At the foot of a router's upright slide, this plate holds the lower ends of two 12 mm rods and the fixed end of the lifting screw, which can push or pull with 1,200 N. Taking the screw's axis at the plate's upper face as datum, the rods stand at ±27 mm; a 10 mm back plate ends on that face, 22 to 32 mm behind, with M5 threads at ±33 mm and 4 mm dowels at ±12 mm; the screw runs in two 8 x 22 x 7 mm angular-contact bearings with a 2 mm ring between their inner rings; and at the bottom of the stroke four 7.6 mm screw heads on a 32 mm circle come 1.2 mm below the face. A 52 mm spindle slides past, centred 60 mm in front, and a tilting table swings up to 45 mm below; 400 a year, in dry dust.

The two bearings and their ring stack 16 mm high, more than a plate of sensible thickness. I mill a 12 mm plate in 6061-T6 with a 30 mm boss standing 6 mm below it, so only the middle is deep. The boss leaves a 4 mm wall round the lower bearing.

The seats are bored from both sides against a 2 mm shoulder. At full thrust the shoulder shears at 1,200 / (π x 22 x 2) = 9 MPa.

A pocket 32 mm square and 2 mm deep takes the nut's screw heads at the bottom of the stroke, with 0.8 mm to spare.

The rods sit 9 mm deep, and M4 set screws from the sides lock them. Holes of 4.03 mm slip over the dowels, and 5.5 mm holes pass the M5 screws. The plate is 80 mm wide. Its front edge, 29 mm ahead of the axis, clears the spindle by 5 mm.

The model, in CadQuery:

```python
"""Bottom plate. The fixed end of the Z screw: two 708 bearings, back to back, either side of a shoulder.

The origin is on the screw's axis in the plate's lower face; the upper face is z = 12, and the back plate lies toward +y.
"""

import cadquery as cq

SIDES = (-1, 1)
CLEARANCE = {3: 3.4, 4: 4.5, 5: 5.5, 6: 6.6, 8: 9}
BEARINGS = {"688": (8, 16, 5, 10.6), "708": (8, 22, 7, 12.5), "7000": (10, 26, 8, 15.1), "6200": (10, 30, 9, 16.4)}  # bore, outside, width, inner ring
SEATS = {name: (outside - 0.015, width) for name, (_, outside, width, _) in BEARINGS.items()}  # N7: diameter, depth
LEAD_IN, SMALL_LEAD_IN = 0.5, 0.3
BEARING_WEB = 2  # shoulder between a pair of bearings
Z_W, Z_PLATE_T, Z_PLATE_FRONT, Z_PLATE_BACK = 80, 12, -29, 32
Z_ROD_X, Z_ROD_D, Z_ROD_SEAT = 27, 12, 9
BACK_T = 10
BACK_Y = Z_PLATE_BACK - BACK_T / 2
BACK_SCREW_X = 33
BACK_DOWEL_X = 12
Z_NUT_ROOM, Z_NUT_ROOM_R, Z_NUT_ROOM_DEPTH = 32, 4.5, 2  # takes the heads of the nut's screws at the bottom of the stroke
Z_BOSS_D, Z_WEB_D = 30, 18  # under the bottom plate, round the lower bearing
Z_BOSS = Z_NUT_ROOM_DEPTH + 2 * BEARINGS["708"][2] + BEARING_WEB - Z_PLATE_T
DOWEL_SLIP_D = 4.03

ROD_SCREW_Z = Z_PLATE_T - Z_ROD_SEAT / 2
SEAT_D, SEAT_DEPTH = SEATS["708"]


def z_plate():
    """The plate before its boss, pocket and bearing seats: dowelled and screwed to the back plate, with the rods in the upper face."""
    return (
        cq.Workplane("XY")
        .center(0, (Z_PLATE_FRONT + Z_PLATE_BACK) / 2)
        .rect(Z_W, Z_PLATE_BACK - Z_PLATE_FRONT)
        .extrude(Z_PLATE_T)
        .edges("|Z")
        .fillet(1)
        .faces(">Z")
        .workplane(origin=(0, 0, 0))
        .pushPoints([(s * BACK_SCREW_X, BACK_Y) for s in SIDES])
        .hole(CLEARANCE[5])
        .faces(">Z")
        .workplane(origin=(0, 0, 0))
        .pushPoints([(s * BACK_DOWEL_X, BACK_Y) for s in SIDES])
        .hole(DOWEL_SLIP_D)
        .faces(">Z")
        .workplane(origin=(0, 0, 0))
        .pushPoints([(s * Z_ROD_X, 0) for s in SIDES])
        .cskHole(Z_ROD_D, Z_ROD_D + 2 * LEAD_IN, 90, Z_ROD_SEAT)
        .faces("<X")
        .workplane(origin=(0, 0, ROD_SCREW_Z))
        .hole(4, Z_W / 2 - Z_ROD_X)
        .faces(">X")
        .workplane(origin=(0, 0, ROD_SCREW_Z))
        .hole(4, Z_W / 2 - Z_ROD_X)
    )


boss = cq.Workplane("XY").circle(Z_BOSS_D / 2).extrude(-Z_BOSS)
nut_room = cq.Sketch().rect(Z_NUT_ROOM, Z_NUT_ROOM).vertices().fillet(Z_NUT_ROOM_R)

result = (
    z_plate()
    .union(boss)
    .faces(">Z")
    .workplane(origin=(0, 0, 0))
    .placeSketch(nut_room)
    .cutBlind(-Z_NUT_ROOM_DEPTH)
    .faces(">Z")
    .workplane(offset=-Z_NUT_ROOM_DEPTH, origin=(0, 0, 0))
    .hole(Z_WEB_D)
    .faces(">Z")
    .workplane(offset=-Z_NUT_ROOM_DEPTH, origin=(0, 0, 0))
    .cskHole(SEAT_D, SEAT_D + 2 * SMALL_LEAD_IN, 90, SEAT_DEPTH)
    .faces("<Z")
    .workplane(origin=(0, 0, 0))
    .cskHole(SEAT_D, SEAT_D + 2 * SMALL_LEAD_IN, 90, SEAT_DEPTH)
)
```
